- Floor and sides of a drawer for a robot's computer and motor controller; the loaded drawer weighs 9 kg and comes out 190 mm. Datum: the drawer's middle, the front panel's back, and the tray's underside; y runs inward, and x to the left, seen from in front of the drawer.
- Slides and shims leave 408.6 between them; M4 threads at y 36 and 116, z 59.
- Bay wall at y 262.
- Bay floor 4 mm below the tray, with a foam strip 3 mm high across its mouth.
- The front panel's inward lip lies under the tray.
- Cable clamp bar between the sides: M4 at y 195 and 205, z 107.
- Devices, with M3 threads in their bases (centre; pitch): computer (-110, 181; 156 x 90), controller (40, 176; 88 x 118), resistor (0, 81; 88 x 18).
- Circuit board on standoffs: centre (148, 131), pitch 80 x 90.
- Inside a sealed bay.
- 400 a year.

With the slides at both sides and the devices on the floor, a U of 3 mm DC01 is enough: laser-cut, two bends, 254 mm deep, 8 mm short of the bay wall. It is welded to the front panel and powder coated.

The sides are 84 mm high, which covers the slides. Only the cable clamp sits higher, so each side rises to 120 mm in an ear 40 mm wide, instead of along its whole length. Hands can reach the devices over the low parts.

Devices are screwed from below. Their twelve M3 holes are countersunk on the underside, where the panel's lip and the bay's floor are close. The board's four standoffs clinch into 4.2 mm holes. At the front the floor and the lowest 12 mm of the sides are cut back by 6 mm, to clear the bend of the panel's lip.

The model, in build123d:

```python
"""Front tray.

The origin is the robot's middle, on the ground. Here y runs outward: the front panel's back is at y 626, and the tray's underside at z 46.
"""

from build123d import *

END_Y = 628
SKIN = 2                                         # the front panel's sheet
SEAM_X = 224
SKIRT_Z = 44
WALL_T = 6
WALL_X = SEAM_X - WALL_T
TRAY_T = 3
SLIDE = (12.7, 250, 45)
SLIDE_Z = 105
SHIM = 1                                         # chosen from 0.5 to 2 for each frame, to leave the slides 12.7 to 13.5 over the coat
SLIDE_TRAY_SCREWS = (510, 590)
DRAWER_X, DRAWER_Y, DRAWER_TOP = WALL_X - SHIM - SLIDE[0], 372, 130
DRAWER_Z = SKIRT_Z + SKIN
LOOP_Y = 416
LOOP_Z = 149
CLAMP_W = 20
CLAMP_PITCH = 10
DRAWER_CLAMP = (LOOP_Y + CLAMP_W / 2, LOOP_Z)                          # y and z of the jaws' middle
EAR_Z = 166
CARRIER_AT, CARRIER_BOARD = (148, 495), (90, 100)
RAIL_AT = (-62, 465)
HANDS = {1: "left", 2: "right"}
CORNERS = dict(enumerate(("rear left", "front right", "rear right", "front left"), 1))
CONTACTOR = ((44, 70, 60), (30, 28), ["out", "coil", "in", "precharge", "module"])
DEVICES = {      # place in its drawer, size, pitch of its screws (none on the rail), and its sockets
    "computer": ((-110, 445), (140, 120, 58), (156, 90), ["left camera", "right camera", "speaker", "network", "controller", "supply"]),
    "controller": ((40, 450), (100, 130, 32), (88, 118), ["computer", "+", "-", "right power", "left power", "resistor", "carrier", "torque off", "safe stop",
                                                          *(f"{hand} {lead}" for hand in HANDS.values() for lead in ("Hall", "encoder"))]),
    "braking resistor": ((0, 545), (100, 30, 22), (88, 18), ["controller"]),
    "router": ((-135, 562), (100, 74, 26), (114, 50), ["PLC", "antenna 1", "antenna 3", "scanner 3", "scanner 4", "module", "computer", "supply"]),
    "first contactor": ((24, 577), *CONTACTOR),
    "second contactor": ((72, 577), *CONTACTOR),
    "charge contactor": ((122, 577), *CONTACTOR[:2], ["contact +", "contact -", "coil", "board +", "board -"]),
    "main fuse": ((172, 577), (44, 70, 45), CONTACTOR[1], ["battery +", "drive +", "board +", "battery -", "drive -", "board -"]),
    "precharge": ((-68, 390), (60, 24, 15), (48, 12), ["in", "out"]),
    "PLC": ((-139, RAIL_AT[1]), (112, 110, 70), None, [*CORNERS.values(), "scanner 3", "scanner 4", "network", "light",
                                                       "module inputs", "module outputs", "module safety", "torque off", "safe stop", "battery", "board", "module contactor",
                                                       *(f"{hand} {lead}" for hand in HANDS.values() for lead in ("speed", "feedback", "hatch")), "supply", "brakes",
                                                       "first contactor", "second contactor", "charge contactor", "precharge relay"]),
    "precharge relay": ((-68, RAIL_AT[1]), (26, 85, 60), None, ["coil", "in", "out"]),
    "module contactor": ((-27, RAIL_AT[1]), (45, 85, 60), None, ["coil", "in", "out"]),
    "breaker": ((18, RAIL_AT[1]), (36, 110, 70), None, ["router", "module", "PLC", "carrier", "in", "fan"]),
    "converter": ((55, RAIL_AT[1]), (36, 110, 75), None, ["out", "in"]),
}
FRONT_DEVICES = ("computer", "controller", "braking resistor")
BOARD_INSET = 5
CLEAR = {3: 3.4, 4: 4.5, 5: 5.5, 6: 6.6, 8: 9, 10: 11, 12: 13.5, 14: 15.5}       # ISO 273, medium
STANDOFF_HOLE = {3: 4.2, 5: 7.1}
X = Vector(1, 0, 0)
Z = Vector(0, 0, 1)
CUT = Mode.SUBTRACT
BASE = (Align.CENTER, Align.CENTER, Align.MIN)
SIDES = (1, -1)


def at_x(x):
    """Sketch plane (y, z) that extrudes toward +x."""
    return Plane.YZ.offset(x)


def at_y(y):
    """Sketch plane (x, z) that extrudes toward -y."""
    return Plane.XZ.offset(-y)


def facing(origin, way, across=None):
    """A place whose z axis points along way."""
    return Location(Plane(origin, x_dir=across, z_dir=way))


def corners(width, length, centre=(0, 0)):
    return [(centre[0] + sx * width / 2, centre[1] + sy * length / 2) for sx in SIDES for sy in SIDES]


def outline(points, plane=Plane.XY):
    """A closed sketch through points (u, v); a third number rounds that corner."""
    with BuildSketch() as sketch:
        Polygon(*[p[:2] for p in points], align=None)
        for u, v, radius in (p for p in points if len(p) > 2):
            fillet(sketch.vertices().sort_by_distance((u, v, 0))[0], radius)
    face = sketch.face()
    return plane * (face if face.normal_at().Z > 0 else -face)


def folded(points, thickness, plane=Plane.XY):
    """Section of a bent sheet that lies to the left of a line through points. The inside radius is one thickness, or a point's third number."""
    line = [Vector(p[:2]) for p in points]
    ways = [(b - a).normalized() for a, b in zip(line, line[1:])]
    near, far = [], []
    for point, spot, before, after in zip(points, line, ways[:1] + ways, ways + ways[-1:]):
        across = Z.cross(before + after) * (thickness / (1 + before.dot(after)))
        turn, radius = before.cross(after).Z, point[2] if len(point) > 2 else thickness
        radii = [(), ()] if abs(turn) < 1e-9 else [(radius + thickness,), (radius,)][::1 if turn > 0 else -1]
        near.append((spot.X, spot.Y, *radii[0]))
        far.append((spot.X + across.X, spot.Y + across.Y, *radii[1]))
    return outline(near + far[::-1], plane)


def panel(u0, u1, v0, v1, radius, plane=Plane.XY):
    """A rectangle with round corners."""
    return outline([(u0, v0, radius), (u1, v0, radius), (u1, v1, radius), (u0, v1, radius)], plane)


def block(xs, ys, zs, mode=Mode.ADD):
    """Adds or cuts a box between two values on each axis."""
    with Locations(tuple(sum(span) / 2 for span in (xs, ys, zs))):
        Box(*(abs(b - a) for a, b in (xs, ys, zs)), mode=mode)


def pegs(starts, way, diameter, length, mode=Mode.ADD):
    """Adds a cylinder along way at each start."""
    with Locations(*[facing(start, way) for start in starts]):
        Cylinder(diameter / 2, length, align=BASE, mode=mode)


def holes(mouths, way, diameter, depth):
    pegs(mouths, way, diameter, depth, CUT)


def countersunk(mouths, way, thread, depth):
    """Clearance holes for ISO 10642 screws."""
    with Locations(*[facing(mouth, -way) for mouth in mouths]):
        CounterSinkHole(CLEAR[thread] / 2, 1.12 * thread, depth, 90)


def board_holes(size, centre=(0, 0)):
    return corners(size[0] - 2 * BOARD_INSET, size[1] - 2 * BOARD_INSET, centre)


def device_screws(names):
    return [spot for name in names for at, _, pitch, _ in [DEVICES[name]] if pitch for spot in corners(*pitch, at)]


FRONT_SCREWS = device_screws(FRONT_DEVICES)
CARRIER_POSTS = board_holes(CARRIER_BOARD, CARRIER_AT)
CLAMP_THREADS = [(s * CLAMP_PITCH / 2, 4) for s in SIDES]
CLAMP_SCREWS = [(DRAWER_CLAMP[0] + y, DRAWER_CLAMP[1] + z) for y, z in CLAMP_THREADS]
screws = FRONT_SCREWS
posts = CARRIER_POSTS

top, ear = EAR_Z, CLAMP_W / 2 + 10
with BuildPart() as tray:
    section = [(-DRAWER_X, top), (-DRAWER_X, DRAWER_Z), (DRAWER_X, DRAWER_Z), (DRAWER_X, top)]
    extrude(folded(section, TRAY_T, at_y(END_Y - SKIN)), END_Y - SKIN - DRAWER_Y)
    for ys in ((0, DRAWER_CLAMP[0] - ear), (DRAWER_CLAMP[0] + ear, END_Y + 20)):
        extrude(panel(*ys, DRAWER_TOP, top + 20, 8, at_x(0)), WALL_X, both=True, mode=CUT)
    block((-WALL_X, WALL_X), (END_Y - 8, END_Y), (SKIRT_Z, DRAWER_Z + 12), CUT)
    holes([(-WALL_X, *p) for p in [(y, SLIDE_Z) for y in SLIDE_TRAY_SCREWS] + CLAMP_SCREWS], X, CLEAR[4], 2 * WALL_X)
    countersunk([(*p, DRAWER_Z) for p in screws], Z, 3, TRAY_T)
    holes([(*p, DRAWER_Z) for p in posts], Z, STANDOFF_HOLE[3], TRAY_T)

result = tray.part
```
